- Job: gives wet or gloved hands a secure hold on a heavy-duty knife, with a rest for the thumb on the spine near the front.
- Datum: x runs to the tail, y = 0 on the blade's centreline with + to the spine, z = 0 on the blade channel's inner floor.
- Neighbour: a rigid handle of glass-filled polypropylene, already moulded. Its outer form runs from x = 39 to 183 and z = -10.8 to 7.2, parts at z = 1.2, and can be recessed and grooved for the grip.
- Keep clear of the channel's seat, 20.3 mm wide from z = -0.85 to 3.5 at x = 80 and drafted 0.55° wider toward both ends, with a rigid wall round it, and of the 9.2 mm thumb slot on the face.
- Under the seat's rear the handle is hollowed from x = 149.5, down to z = -2.35 at x = 169.2, so that a leaf of the channel's floor can spring down. A well at x = 151 to 157, 9.2 mm wide and down to z = -4.2, takes an anchor of the channel. The grip closes the holes that run from the well to the back on both sides of a 1.6 mm rib, and a 2 mm hole from the hollow at x = 163.3, y = -3.4.
- Keep clear of the loop near the tail, open through the handle from about x = 156 to 177 and y = -23 to -14, and of its rounded rims.
- Fingers lie along the belly from x = 65 to 158; the thumb rests on the spine from x = 46 to 78.
- The hand may push with 196 N along the knife.
- Oil, plaster dust and cold.
- Quantity: 500,000 a year.

Hold in gloves calls for a soft surface that cannot peel or creep. I use a thermoplastic elastomer of about 65 Shore A, injected as a second shot over the handle, so there is no gluing.

The skin is nominally 1.8 mm. The rigid core under it is shifted 0.3 mm toward the belly, which leaves about 2.1 mm at the spine, where eight thumb notches of 2 mm radius cut in by 0.5 to 0.7 mm at 4 mm pitch. The belly keeps about 1.5 mm, a little less in places.

Separate spine and belly patches would each need a gate. They are joined across the back, so one gate fills both, and the patches end at steps.

Bonding alone should not carry the hand's push. Two long ribs, 3.4 mm wide, run in grooves of the back, and eight more at 5.2 mm pitch stand in slits behind the belly. Another key fills a pocket in the finger guard.

CAD program (FreeCAD, mm):

```python
"""Grip."""

import math
import FreeCAD as App
import Part
from FreeCAD import Vector

CHANNEL_W = 20.2
SHEET = 0.8
ROOM = 2.4
WINDOW_X = 154
WINDOW_L = 6
TAB_END = 169.2
HOLLOW_X, LEAF_DROP = 149.5, 1.5  # the handle's hollow under the leaf, the sprung rear end of the channel's floor
OUTLINE = [(42, 14.3, 2.2), (40, 13.7, 1.8), (39.1, 12, 1.6), (39.5, 9.5, 1.8), (41.5, 5, 2), (46, -5, 2), (49.5, -13, 2.2),
           (52.5, -17.5, 3), (56, -19.1, 3.2), (60, -17.8, 4), (65, -15.8, 4.5), (74, -14.2, 4.5), (86, -13.8, 4.5),
           (104, -14.8, 5), (122, -17.1, 5.5), (140, -20.6, 5.5), (154, -24.4, 4), (163, -27.3, 2.5), (168, -28.5, 2.2),
           (172.5, -27.3, 2.2), (178, -24.1, 2.2), (181.8, -21.5, 2.2), (183.3, -17.3, 2.2), (181.3, -12, 2.2), (177.5, -6, 2),
           (173, 1, 1.5), (166, 6.7, 1.5), (160, 10.8, 2.5), (153, 13.6, 4), (143, 15.3, 5.5), (128, 16.1, 6.5),
           (110, 16.2, 6.5), (86, 15.6, 6), (62, 15, 5.5), (52, 14.6, 4.5), (46, 14.4, 3)]
FACE_Z, PARTING_Z, BACK_Z, DRAFT = 7.2, 1.2, -10.8, 1.5
BACK_CENTRE, BACK_TAPER = 50, (0.3, 0.55)  # the back is a dome that thins toward the loop
SLOT_W = 9.2
WELL_W, WELL_RIB, PLUG = SLOT_W, 1.6, (163.3, -3.4, 2)  # the grip shows through these holes
SEAT_PLAY = 0.05
SEAT_WALL = 1.6
EXIT_X = 158
CORE_ENDS = (20, 200)
RACK_ROOM = 0.3  # the seat's room above the channel
WELL_Z = -4.2
KEY_W, GROOVES, GROOVE_Z = 3.4, [((45, 152), 7.4), ((51.5, 167), -7.4)], -3.4
SLITS, SLIT_X, SLIT_PITCH, SLIT_Y, SLIT_Z = 8, 114.6, 5.2, (-26, -12.4), 3.2
GUARD_POCKET = [(53.2, SLIT_Y[1], 1), (54.8, -15.6, 1), (58.4, -15.6, 0.5), (60.5, -20), (62, -20), (62, SLIT_Y[1], 1)]
SPINE = [(43.8, 18.3), (46.8, 8.3, 3), (155.8, 8.3, 3.2), (157, 18.3)]
BELLY = [(65, -29.7), (158, -29.7), (158.2, -22.5, 2), (135.9, -8.7, 18), (54.5, -8.7, 2)]
WRAP = [SPINE[0], (45.9, 11.3, 2), (44.2, 8.5, 2), (53.6, -12.7, 1), (56.5, -12.7), *BELLY[:3], (152.7, -19.1, 2), (152.7, -10.8, 2),
        (170, -10.8, 2), (162, 3, 5), *SPINE[2:]]  # joins spine and belly across the back
SKIN, SKIN_SHIFT = 1.8, 0.3  # the core is shifted to leave more under the notches
NOTCHES, NOTCH_X, NOTCH_Y, NOTCH_PITCH, NOTCH_RISE, NOTCH_R = 8, 48.2, 14, 4, 0.1, 2
LIP_Z = ROOM + SHEET
SEAT_Z = -SHEET - SEAT_PLAY
UP = Vector(0, 0, 1)


def about(middle, length):
    return middle - length / 2, middle + length / 2


def across(width):
    return about(0, width)


def oblong(x, y, radius=0):
    """The corners of a rectangle between pairs of limits."""
    return [(x[i], y[j], radius) for i, j in ((0, 0), (1, 0), (1, 1), (0, 1))]


def profile(corners, z, grow=0):
    """A wire at height z from counterclockwise corners (x, y) or (x, y, radius), with its sides moved out by grow."""
    points = [Vector(c[0], c[1], z) for c in corners]
    bends = []
    for i, corner in enumerate(corners):
        into = (points[i] - points[i - 1]).normalize()
        out = (points[(i + 1) % len(points)] - points[i]).normalize()
        turn = math.atan2(into.cross(out).z, into.dot(out))
        tip = points[i] + (into - out) * (grow / math.sin(turn))
        radius = corner[2] if len(corner) > 2 else 0
        if radius:
            radius += math.copysign(grow, turn)  # outer corners grow, inner ones shrink
        reach = radius * math.tan(abs(turn) / 2)
        middle = tip + (out - into).normalize() * (radius / math.cos(turn / 2) - radius)
        bends.append((tip - into * reach, middle, tip + out * reach, radius))
    edges = []
    for (start, middle, end, radius), following in zip(bends, bends[1:] + bends[:1]):
        if radius:
            edges.append(Part.Arc(start, middle, end).toShape())
        edges.append(Part.LineSegment(end, following[0]).toShape())
    return Part.Wire(edges)


def block(x, y, z):
    """A box between pairs of limits."""
    size = [abs(b - a) for a, b in (x, y, z)]
    return Part.makeBox(*size, Vector(min(x), min(y), min(z)))


def sideways(corners, y):
    """A prism of corners (x, z) between the limits y."""
    points = [Vector(cx, y[0], cz) for cx, cz in corners]
    return Part.Face(Part.makePolygon(points + points[:1])).extrude(Vector(0, y[1] - y[0], 0))


def drafted(corners, start, end, angle=DRAFT):
    """A prism from z = start to end that widens by the draft angle."""
    grow = abs(end - start) * math.tan(math.radians(angle))
    return Part.makeLoft([profile(corners, start), profile(corners, end, grow)], True, True)


def closed_spline(points, knots):
    curve = Part.BSplineCurve()
    curve.interpolate(Points=points, PeriodicFlag=True, Parameters=knots)
    return curve


def hull(skin=0, shift=0):
    """The handle's outer form, or the core one skin under it: a flat face with rounded edges, and a domed back."""
    points = [Vector(x, y - shift, 0) for x, y, _ in OUTLINE]
    knots = [0.0]
    for a, b in zip(points, points[1:] + points[:1]):
        knots.append(knots[-1] + (b - a).Length)
    rim = closed_spline(points, knots)
    rows = [(p, UP.cross(rim.getD1(knot)[1]).normalize(), min(skin, width / 2), width)
            for p, knot, (_, _, width) in zip(points, knots, OUTLINE)]
    turns = [math.radians(angle) for angle in range(0, 90, 12)]
    halves = []
    for end, rounding, (taper_x, taper_y) in ((FACE_Z - skin + shift, 1, (0, 0)), (BACK_Z + skin, 0, BACK_TAPER)):
        sections = []
        for turn in turns:
            rise = math.sin(turn) / math.sin(turns[-1])
            lean = 1 - math.cos(turn) + 0.1 * rise  # a quarter ellipse, with draft at the parting
            ring = [p + inward * (inset + (width - inset) * rounding * lean) for p, inward, inset, width in rows]
            ring = [Vector(p.x - (p.x - BACK_CENTRE) * taper_x * lean, p.y * (1 - taper_y * lean),
                           PARTING_Z + (end - PARTING_Z) * rise) for p in ring]
            sections.append(Part.Wire([closed_spline(ring, knots).toShape()]))
        halves.append(Part.makeLoft(sections, True, False, False, 8))
    return halves[0].fuse(halves[1])


def leaf_room(y):
    """The seat's floor falls away under the channel's leaf, and stops it before it is overbent."""
    rear, low = CORE_ENDS[1], SEAT_Z - LEAF_DROP
    return sideways([(HOLLOW_X, 0), (HOLLOW_X, SEAT_Z), (TAB_END, low), (rear, low - 0.5), (rear, 0)], y)


def deep_keys():
    """Slits in the belly and the pocket in the guard; they reach past the parting."""
    slits = [oblong(about(SLIT_X + i * SLIT_PITCH, KEY_W), SLIT_Y, 1) for i in range(SLITS)]
    return [drafted(key, SLIT_Z, BACK_Z - 1, 0.6) for key in (*slits, GUARD_POCKET)]


def soft_room():
    """What the body leaves free for the grip: its patches down to the core, the keys and the through-holes."""
    # keeps a wall round the seat where the spine falls away
    wall = block((EXIT_X - 10, EXIT_X), across(CHANNEL_W + 2 * SEAT_WALL), (-SHEET - SEAT_WALL, LIP_Z + RACK_ROOM + SEAT_WALL))
    lengthwise = [e for e in wall.Edges if abs(e.tangentAt(e.FirstParameter).x) > 0.9]
    core = hull(SKIN, SKIN_SHIFT).fuse(wall.makeFillet(3, lengthwise))

    room = drafted(WRAP, PARTING_Z, BACK_Z - 1)
    for patch in (SPINE, BELLY):
        room = room.fuse(drafted(patch, PARTING_Z, FACE_Z + 1))
    room = room.cut(core)

    grooves = [drafted(oblong(x, about(y, KEY_W), 1), GROOVE_Z, BACK_Z - 1, 0.75) for x, y in GROOVES]
    wells = [block(about(WINDOW_X, WINDOW_L), (side * WELL_RIB / 2, side * WELL_W / 2), (WELL_Z, BACK_Z)) for side in (1, -1)]
    plug = Part.makeCylinder(PLUG[2] / 2, -BACK_Z, Vector(PLUG[0], PLUG[1], SEAT_Z + BACK_Z))
    for key in (*grooves, *wells, *deep_keys(), plug):
        room = room.fuse(key)
    return room.cut(leaf_room(across(SLOT_W)))


def notches():
    centres = [(NOTCH_X + i * NOTCH_PITCH, NOTCH_Y + i * NOTCH_RISE + NOTCH_R) for i in range(NOTCHES)]
    return [Part.makeCylinder(NOTCH_R, FACE_Z - BACK_Z, Vector(x, y, BACK_Z)) for x, y in centres]


result = hull().common(soft_room()).cut(notches())
Part.show(result)
```
